One half of a hand-sized suction tool's housing, the half that fixes to a robot arm. Datum: the tool's axis at the arm end; x toward the cup, z toward this half, seam at z 0. The tool is 63 mm long and 24.5 mm across.

The arm holds it by two 4.8 mm snap pins, either from the side at x 19.5 and 27.5, or in the end at y ±4, on the seam. Each pin has a collar, which needs a recess 0.8 deep and 6.2 across, and a lip that opens behind a 6.3 mm land.

Inside lies a brass stem, hexagon 8, from x 49.9 to 60.9. Its 6 mm neck leaves through the end. Fitting the cup pushes it back with 50 N, shared with the other half. A hose fitting, hexagon 5, leaves at x 55 toward +z.

The other half has sockets 4.5 across and 1.1 deep at x 20 and 52, y ±8, where ST2.2 screws enter and reach z 5.5. Payload 150 g; 2,000 a year.

Side pins need a flat face and a 6.3 mm land, which a 1.8 mm wall cannot give. A round pad, about 20 mm across, therefore stands out to 14.45 mm from the axis. The pin holes pass through it into a block inside and end 7.35 mm from the axis, where the lips open in the hollow. Two pockets, 3.5 mm deep, core the pad where it is thickest.

For the end pins, half-holes on the seam run through the end wall and a rib 1.4 mm thick, which carries the pins' tips.

A bulkhead, 1.6 mm thick, stands right behind the stem and takes this half's 25 N of the push. A hole of about 6 mm lets the hose fitting out.

Four bosses are cored for the screws. Their spigots, 4.3 mm across and 1 mm high, enter the other half's sockets and line up the seam. By itself each boss would stop 0.06 mm short of the side wall at the seam and meet it only 1 mm further up, which would leave the mould a sliver of steel too thin to last. A web 4.6 mm wide therefore joins each boss to the wall, right down to the seam. At 4 mm, the webs at x 52 would leave a slit of 0.14 mm before the bulkhead; at 4.6 mm they run into it. ABS is moulded with the parting at the seam, and the walls draft away from it.

The part in FreeCAD (millimetres):

```python
"""Tool back."""

import math
import FreeCAD as App
import Part
from FreeCAD import Vector

PIN_D, PIN_PITCH, PIN_LAND, PIN_RELIEF_D, PIN_COLLAR = 4.8, 8, 6.3, 6.2, 0.8  # toy-brick (Technic) pins: the collar sinks in ahead of the land, the lip snaps out behind it
PILOT = 1.7
BOSS_D = 4.5
HOSE_D = 5
RIB_T = 1.4
TOOL_L, TOOL_R, TOOL_WALL, TOOL_OVER_PAD, TOOL_PAD_D, TOOL_PAD_X = 63, 12.25, 1.8, 26.7, 20, 23.5
TOOL_SCREWS = [(x, y) for x in (20, 52) for y in (-8, 8)]
TOOL_SPIGOT_H = 1
TOOL_HOSE_X = 55
TOOL_VENT_Y = 8.5
STEM_HEX = 8
STEM_HEX_L = 11
STEM_D = 6
STEM_PLAY, SHELF_T = 0.3, 1.6
STEM_X = TOOL_L - TOOL_WALL - STEM_HEX_L - STEM_PLAY


def lean(height, draft):
    return abs(height) * math.tan(math.radians(draft))


def row(count, pitch):
    return [(k - (count - 1) / 2) * pitch for k in range(count)]


def rectangle(z, x, y, length, width, radius):
    """A level rectangular wire about (x, y), with rounded corners if it has a radius."""
    a, b = length / 2 - radius, width / 2 - radius
    corners = [Vector(x + a, y + b, z), Vector(x - a, y + b, z), Vector(x - a, y - b, z), Vector(x + a, y - b, z)]
    if not radius:
        return Part.makePolygon(corners + corners[:1])
    arcs = [Part.makeCircle(radius, c, Vector(0, 0, 1), 90 * k, 90 * k + 90) for k, c in enumerate(corners)]
    edges = []
    for k, arc in enumerate(arcs):
        edges += [arc, Part.makeLine(arc.Vertexes[-1].Point, arcs[(k + 1) % 4].Vertexes[0].Point)]
    return Part.Wire(edges)


def drafted(length, width, radius, start, end, draft, at=(0, 0)):
    """A block that has its size at the height start and narrows toward end."""
    less = 2 * lean(end - start, draft)
    return Part.makeLoft([rectangle(start, *at, length, width, radius), rectangle(end, *at, length - less, width - less, radius)], True, True)


def peg(d, start, end, draft=0.5, at=(0, 0)):
    """A round boss or core that has its size at the height start and narrows toward end."""
    (low, r_low), (high, r_high) = sorted([(start, d / 2), (end, d / 2 - lean(end - start, draft))])
    return Part.makeCone(r_low, r_high, high - low, Vector(*at, low))


def pilot_hole(start, end, at=(0, 0)):
    """A cored hole for a thread-forming screw, which has its size halfway down."""
    return peg(PILOT + lean(end - start, 0.5), start, end, at=at)


def lying(d, start, end, y=0):
    """A cylinder along x."""
    cylinder = Part.makeCylinder(d / 2, end - start)
    cylinder.Placement = App.Placement(Vector(start, y, 0), App.Rotation(Vector(0, 1, 0), 90))
    return cylinder


TOOL_PINS = [(TOOL_PAD_X + x, 0) for x in row(2, PIN_PITCH)]


def tool_barrel(side, inset):
    """Half of the barrel, or of the room in it."""
    barrel = lying(2 * (TOOL_R - inset), inset, TOOL_L - inset)
    if not inset:
        barrel = barrel.makeFillet(0.7, [e for e in barrel.Edges if isinstance(e.Curve, Part.Circle)])
    return barrel.common(drafted(TOOL_L - 2 * inset, 3 * TOOL_R, 0, 0, side * (TOOL_R + 1), 0.55, (TOOL_L / 2, 0)))


def tool_end_holes():
    """At the cup's end the stem's way through the wall, and a vent beside it; at the other end two holes for toy-brick pins."""
    holes = []
    for y, d in ((0, STEM_D + STEM_PLAY), (TOOL_VENT_Y, 2.4)):
        holes.append(lying(d, TOOL_L - TOOL_WALL - 0.3, TOOL_L + 0.3, y))
    for y in row(2, PIN_PITCH):  # they hold the tool in line with an arm's flange that faces down
        holes.append(lying(PIN_RELIEF_D, -0.3, PIN_COLLAR, y))
        holes.append(lying(PIN_D, 0, PIN_COLLAR + PIN_LAND + 0.3, y))
    return holes


def tool_hose_hole():
    return peg(HOSE_D + 1.2, TOOL_R + 0.5, TOOL_R - 1.5 * TOOL_WALL, 2, (TOOL_HOSE_X, 0))


def tool_shelf(side):
    """Half of the bulkhead that takes the stem's thrust."""
    return drafted(SHELF_T, 2 * TOOL_R, 0, side * TOOL_R, 0, 0.55, (STEM_X - SHELF_T / 2 + lean(TOOL_R - STEM_HEX / 2, 0.55), 0))


def tool_pin_wall(side):
    """Half of the bulkhead that carries the tips of the pins in the tool's end; their lips snap out behind it."""
    return drafted(RIB_T, 2 * TOOL_R, 0, side * TOOL_R, 0, 0.55, (PIN_COLLAR + PIN_LAND - RIB_T / 2 + lean(TOOL_R - PIN_D / 2, 0.55), 0))


TOOL_LAND_END = TOOL_OVER_PAD - TOOL_R - PIN_COLLAR - PIN_LAND

face = TOOL_OVER_PAD - TOOL_R
shell = tool_barrel(1, 0)
shell = shell.fuse(peg(TOOL_PAD_D + 0.2, TOOL_R / 2 - 0.5, face, 1, (TOOL_PAD_X, 0))).removeSplitter()
shell = shell.cut(tool_barrel(1, TOOL_WALL))

inside = [peg(BOSS_D + 0.5, TOOL_R, 0, at=at) for at in TOOL_SCREWS]
for x, y in TOOL_SCREWS:  # webs from the bosses' middles out into the side walls; by the stem they also run into the bulkhead, so no thin gap is left
    inside.append(drafted(BOSS_D + 0.3, 4, 0, TOOL_R, 0, 0.5, (x, 1.25 * y)))
inside.append(drafted(2 * PIN_PITCH - 0.2, PIN_PITCH - 0.2, 3.7, TOOL_R, TOOL_LAND_END, 1, (TOOL_PAD_X, 0)))
inside.append(tool_shelf(1))
inside.append(tool_pin_wall(1))
inside = inside[0].multiFuse(inside[1:]).common(tool_barrel(1, TOOL_WALL / 2))
shell = shell.fuse(inside).removeSplitter()

for at in TOOL_SCREWS:
    shell = shell.fuse(peg(BOSS_D - 0.2, 0, -TOOL_SPIGOT_H, 2, at))
    shell = shell.cut(pilot_hole(-TOOL_SPIGOT_H, 6.6, at))
for at in TOOL_PINS:  # for toy-brick pins
    shell = shell.cut(peg(PIN_RELIEF_D, face, face - PIN_COLLAR, at=at))
    shell = shell.cut(peg(PIN_D + lean(PIN_LAND, 0.5), face - PIN_COLLAR, TOOL_LAND_END, at=at))
for y in row(2, TOOL_PAD_D - 7.4):  # cored where the pad is thickest
    shell = shell.cut(drafted(7, 3.2, 1.4, face, face - 3.5, 1, (TOOL_PAD_X, y)))
shell = shell.cut(tool_hose_hole())
for hole in tool_end_holes():
    shell = shell.cut(hole)

result = shell
Part.show(result)
```
